A robot joint's brake has a slipping clutch on the motor shaft. A wave spring presses a friction washer against a toothed ring. One of these parts lies at each end of the spring.

- Hub: 25 mm sleeve with two flats, 24 mm across.
- Spring: 25.6 mm bore, 31.6 mm outside, four waves a turn, up to 100 N.
- Friction washer: phenolic, 25.2 mm bore, 33 mm outside. It must be pressed evenly.
- At the other end a circlip on the sleeve takes the spring's force.
- The part must turn with the hub, and pass on up to 0.6 N m when the clutch slips.
- It must follow along the hub as the washers wear by 0.3 mm.
- It runs dry, at up to 3,000 rpm.
- Twelve go into each arm, 2,400 a year.

The spring touches only at its wave crests, while the washer wants pressure all round. A hard, flat ring between them spreads the force. At the other end the same ring gives the crests a full face, which the circlip alone doesn't offer.

It is laser cut from 1 mm spring steel, which resists the crests and needs no hardening afterwards. The outside is 33 mm, like the washer's, so the whole friction face is backed.

The bore is 25.2 mm with two flats 24.2 mm apart. That leaves 0.1 mm a side, enough to slide as the washers wear. The hub's flats are 7 mm wide. With this play the ring turns a little before their ends bear, which leaves a lever of √(25² − 24.2²) = 6.3 mm, so 0.6 N m presses on them with about 0.6 / 0.0063 = 95 N each. Without flats the ring could turn on the hub, and the spring would rub.

The part in CadQuery (millimetres):

```python
"""Tension ring."""

import cadquery as cq

# brake
SLEEVE = 25
FLATS = 24
PLATE_T = 1
LINING_D = 33
PLAY = 0.2


def tension_ring_bore(thickness):
    bore = cq.Workplane("XY").circle((SLEEVE + PLAY) / 2).extrude(thickness)
    flats = cq.Workplane("XY").rect(FLATS + PLAY, LINING_D).extrude(thickness)
    return bore.intersect(flats)


thickness = PLATE_T

result = (
    cq.Workplane("XY")
    .circle(LINING_D / 2)
    .extrude(thickness)
    .cut(tension_ring_bore(thickness))
)
```
